- Connects a piston rod to a plate that a separate guide steers, so that small errors in line do not load the rod.
- Datum: the plate's back face. The rod's end, 8.9 mm across with an M6 thread, stands 2 mm behind it.
- The plate has an 11.4 mm hole through a 6.5 mm land, then an 18.8 mm counterbore. A 0.4 mm lead-in opens the hole to 12.2 mm at the back face.
- An M6 screw with an 18 mm washer, in the counterbore, clamps the part to the rod.
- Wanted: 0.2 mm of radial float and 0.15 mm of end play between plate and part.
- Load: 491 N pushing and 412 N pulling at 10 bar, reversing each stroke.
- Dry indoor use. Two per product, 3,000 yearly.

The screw must clamp hard on the rod while the plate stays free. A shank longer than the plate's land does that: 6.65 mm against 6.5 leaves the 0.15 mm of end play. At 11 mm across in an 11.4 mm hole, it has 0.2 mm of float all round.

The flange fills the 2 mm between rod and plate. At 18 mm across it presses on the plate with 491 N over about 138 mm², under 4 MPa, so the sliding face wears little.

With so little play, the clamped length must not settle under the screw or the reversing load, so the bush is steel. Free-cutting bar is turned, drilled 6.6 mm for the screw and zinc plated.

The model, in FreeCAD:

```python
"""Coupling bush. z = 0 is the flange's face on the rod; z runs toward the plate, whose back face lies at z = 2."""

import FreeCAD as App
import Part
from FreeCAD import Vector

LEAD = 0.4  # bevel on the flange's edge at the rod and on the shank's end
M6_CLEAR = 6.6
YOKE_T = 12
END_PLAY = 0.15
COUPLING_D, COUPLING_T, COUPLING_SHANK = 18, 2, 11  # the flange lies between rod and yoke
COUPLING_SINK = 5.5  # takes washer and screw head
COUPLING_L = YOKE_T - COUPLING_SINK + END_PLAY


def rims(part, z, d):
    """The round edge of diameter d at height z."""
    return [
        e
        for e in part.Edges
        if isinstance(e.Curve, Part.Circle)
        and abs(e.Curve.Radius - d / 2) < 1e-4
        and abs(e.Curve.Center.z - z) < 1e-4
    ]


bush = Part.makeCylinder(COUPLING_D / 2, COUPLING_T)
bush = bush.fuse(Part.makeCylinder(COUPLING_SHANK / 2, COUPLING_T + COUPLING_L)).removeSplitter()
bush = bush.makeChamfer(LEAD, rims(bush, 0, COUPLING_D) + rims(bush, COUPLING_T + COUPLING_L, COUPLING_SHANK))
bush = bush.cut(Part.makeCylinder(M6_CLEAR / 2, COUPLING_T + COUPLING_L + 2, Vector(0, 0, -1)))

result = bush
Part.show(result)
```
